- Planet gear for the two fast stages of a mower's wheel drive, three to a stage.
- Datum: its own pin's axis. The sun has 12 teeth, the fixed ring 54, module 0.7, 20°. The pin orbits at 11.55 mm. The sun's profile is shifted by +0.25.
- Steel pin: 5 mm across, 7 mm long, with a 7.2 mm collar at its root that stands 0.6 mm off the carrier.
- Axial room: 7.4 mm, from the collar to a flat steel washer.
- Worst load: 24 N on the pin, 12 N at each mesh (second stage, wheel at its 4.5 N m peak, before losses).
- Fastest: about 2,700 rpm on the pin (first stage).
- Greased once, for life, in a closed housing. Pushed onto the pin and into the ring by hand.
- 480,000 a year.

With 12 and 54 teeth round it, the gear must have 21, shifted by -0.25 to suit the sun. What remains open is the material, the fits and how it is made.

At 12 N on a 7 mm face the tooth root sees about 8 MPa, low enough for acetal. That runs quietly on a steel pin and, at nearly half a million a year, comes from the mould ready to use. The bore is 5.1 mm, and the 7 mm width leaves 0.2 mm of play at each end.

One end has 0.5 mm chamfers on bore and teeth. It goes in first and finds the pin and the ring's teeth. Three pin gates fill the gear from that same face, evenly, so that it stays round. They lie outside the 7.2 mm collar, where the carrier stands 0.6 mm back, so the gate marks never rub.

The model, in build123d:

```python
"""Planet."""

import math
from build123d import *

LEAD_IN = 0.5
MODULE = 0.7
PLANET_TEETH = 21
SHIFT = 0.25
GEAR_W = 7
PLANET_PIN_D = 5


def rounded(points, radius=0):
    """A polygon as a face; a third number rounds that corner, else radius does."""
    corners, marks, edges = [Vector(p[0], p[1]) for p in points], [], []
    for k, p in enumerate(corners):
        r = points[k][2] if len(points[k]) > 2 else radius
        a, b = (corners[k - 1] - p).normalized(), (corners[(k + 1) % len(corners)] - p).normalized()
        half = math.radians(a.get_angle(b)) / 2
        marks.append((p + a * (r / math.tan(half)), p + (a + b).normalized() * (r / math.sin(half) - r), p + b * (r / math.tan(half))) if r else (p, p, p))
    for (start, mid, end), following in zip(marks, marks[1:] + marks[:1]):
        edges += [Edge.make_three_point_arc(start, mid, end)] if (end - start).length > 1e-9 else []
        edges.append(Edge.make_line(end, following[0]))
    return Face(Wire(edges))


def polar(radius, angle):
    return radius * math.cos(math.radians(angle)), radius * math.sin(math.radians(angle))


def lean(z0, z1, draft):
    return abs(z1 - z0) * math.tan(math.radians(draft))


def peg(d, z0, z1, draft=0):
    """A round peg or hole that has the diameter d at z0 and narrows toward z1."""
    base = Plane((0, 0, z0), x_dir=(1, 0, 0), z_dir=(0, 0, z1 - z0))
    return Solid.make_cone(d / 2, d / 2 - lean(z0, z1, draft), abs(z1 - z0), base) if draft else Solid.make_cylinder(d / 2, abs(z1 - z0), base)


def section(points):
    """A half section (radius, z) to revolve."""
    return Plane.XZ * rounded(points)


def spun(points):
    return Solid.revolve(section(points), 360, Axis.Z)


def holes(spots, d, z0, z1, draft=0):
    with Locations(*spots):
        add(peg(d, z0, z1, draft), mode=Mode.SUBTRACT)


def toothed(module, teeth, shift=0, backlash=0.1, tip=1, root=1.25):
    """An involute spur gear, 20 degrees, with a tooth on +x. With tip and root swapped and negative backlash it is the inside of a ring gear."""
    pitch, pressure = module * teeth / 2, math.radians(20)
    base, top, foot = pitch * math.cos(pressure), pitch + module * (tip + shift), pitch - module * (root - shift)
    involute = lambda r: math.tan(a := math.acos(min(base / r, 1))) - a
    half = lambda r: math.degrees((module * (math.pi / 2 + 2 * shift * math.tan(pressure)) - backlash) / (2 * pitch) + involute(pitch) - involute(r))
    start, edges = max(base, foot), []
    for k in range(teeth):
        at = lambda r, side, k=k: polar(r, 360 * k / teeth + side * half(r))
        for side in (-1, 1):
            edges.append(Edge.make_three_point_arc(*(at(r, side) for r in (start, 0.6 * start + 0.4 * top, top))))
            edges += [Edge.make_line(at(foot, side), at(start, side))] if start > foot else []
        edges += [Edge.make_line(at(top, -1), at(top, 1)), Edge.make_line(at(foot, 1), at(foot, -1, k + 1))]
    return Face(Wire(edges))


def edge_break(r, z, into, way, land=0):
    """The ring that a chamfer takes off a round edge. into: outward or inward, and way: up or down, into the piece; land: the flat that a punch needs."""
    deep = z + way * LEAD_IN
    return spun([(r - into, z), (r + into * (land + LEAD_IN), z), *([(r + into * land, deep)] if land else []), (r - into, deep + way * (not land))])


def tip_r(teeth, shift, tip=1):
    return MODULE * (teeth / 2 + shift + tip)


PLANET_BORE = PLANET_PIN_D + 0.1
chamfers = True
land = 0

with BuildPart() as planet:
    extrude(toothed(MODULE, PLANET_TEETH, -SHIFT, 0.06), GEAR_W, (0, 0, 1))
    holes([(0, 0)], PLANET_BORE, 0, GEAR_W)
    if chamfers:
        add([edge_break(PLANET_BORE / 2, GEAR_W, 1, -1, land), edge_break(tip_r(PLANET_TEETH, -SHIFT), GEAR_W, -1, -1, land)], mode=Mode.SUBTRACT)

result = planet.part
```
